- Purpose: let sound out of a toy dog's chest and keep fingers and pencils off a 28 mm speaker cone.
- Datum: the speaker's axis; zero is the nominal chest face, plus is outward, angles run from straight up.
- The surrounding ring has a 28.6 mm opening from -0.6 to -3, then a step facing backward, then a 30.2 mm bore. The grille goes in from behind.
- Five keys in that bore, 2 mm wide, reach in to radius 14.35 between -3 and -5, at 0, ±60 and ±120 degrees.
- The speaker's soft gasket, radius 12 to 14, presses forward on the grille at -5. The hard rim of the speaker's clamp, radius 14.1 to 15, stands at -5.15, and stops the flange when the front is pushed in. Nothing else holds it.
- The front may stand up to 1.5 mm proud.
- Used indoors by children from three. 100,000 a year.

Clamping between the ring's step and the speaker's gasket means that the grille needs no screws or glue. It is a shallow ABS cup: a 28.4 mm body through the opening, and a 30 mm flange from -3 to -5 against the step. The cup's skirt is about 1.4 thick, so its back edge meets the gasket all round. The flange lies outside the gasket, and lands on the clamp's rim when a push has moved the grille in by 0.15.

The front is a dome of 60 mm radius, 1.5 thick, that rises to +0.9. A dome resists a thumb better than a flat plate of the same wall.

Six upright slots, 1.6 wide and 12 to 19 long, follow the round outline. They open about 147 mm², some 29 per cent of the cup's inside area, and are too narrow for a finger or a pencil's shaft. The bars between them are 2.3 wide. Five notches of 2.1 in the flange take the keys and keep the slots upright. Everything draws along the axis, so the mould needs no slides.

The model, in FreeCAD:

```python
"""Speaker grille."""

import math

import FreeCAD as App
import Part
from FreeCAD import Vector

DRAFT = 0.6
GRILLE_D, GRILLE_FLANGE_D, GRILLE_STEP, GRILLE_DEEP = 28.4, 30, 3, 5
GRILLE_KEY, GRILLE_KEYS_AT = 2, (-120, -60, 0, 60, 120)  # keys in the ring hold the slots upright
SLOT_PITCH, SLOT_WIDE, SLOTS_LONG = 3.9, 1.6, (12, 16, 19, 19, 16, 12)


def grille_dome(inset):
    dome = Part.makeSphere(60 - inset)
    dome.Placement = App.Placement(Vector(0, 0, 0.9 - 60), App.Rotation(Vector(0, 1, 0), 90))
    return dome


def slot(x, y, long, wide):
    """An upright slot with round ends, long overall, through the whole grille."""
    r = wide / 2
    top, bottom = y + long / 2 - r, y - long / 2 + r
    z = -10
    edges = [
        Part.LineSegment(Vector(x + r, bottom, z), Vector(x + r, top, z)).toShape(),
        Part.Arc(Vector(x + r, top, z), Vector(x, top + r, z), Vector(x - r, top, z)).toShape(),
        Part.LineSegment(Vector(x - r, top, z), Vector(x - r, bottom, z)).toShape(),
        Part.Arc(Vector(x - r, bottom, z), Vector(x, bottom - r, z), Vector(x + r, bottom, z)).toShape(),
    ]
    return Part.Face(Part.Wire(edges)).extrude(Vector(0, 0, 20))


base = Vector(0, 0, -GRILLE_DEEP)
long = GRILLE_DEEP + 3

body = Part.makeCylinder(GRILLE_D / 2, long, base).common(grille_dome(0))
flange = Part.makeCylinder(GRILLE_FLANGE_D / 2, GRILLE_DEEP - GRILLE_STEP, base)
flange = flange.rotated(Vector(0, 0, 0), Vector(0, 0, 1), 90)  # the seam falls in a key
grille = body.fuse(flange).removeSplitter()

# The hollow grows by the draft toward the open end
hollow_r = (GRILLE_D - 3) / 2
hollow = Part.makeCone(hollow_r + long * math.tan(math.radians(DRAFT)), hollow_r, long, base)
grille = grille.cut(hollow.common(grille_dome(1.5)))

cuts = []
for k, slot_long in enumerate(SLOTS_LONG):
    cuts.append(slot((k - 2.5) * SLOT_PITCH, -0.5, slot_long, SLOT_WIDE))
for angle in GRILLE_KEYS_AT:
    key_start = GRILLE_D / 2 + 0.05
    key = Part.makeBox(GRILLE_KEY + 0.1, 20 - key_start, 20, Vector(-GRILLE_KEY / 2 - 0.05, key_start, -10))
    cuts.append(key.rotated(Vector(0, 0, 0), Vector(0, 0, 1), angle))
grille = grille.cut(cuts).removeSplitter()

result = grille
Part.show(result)
```
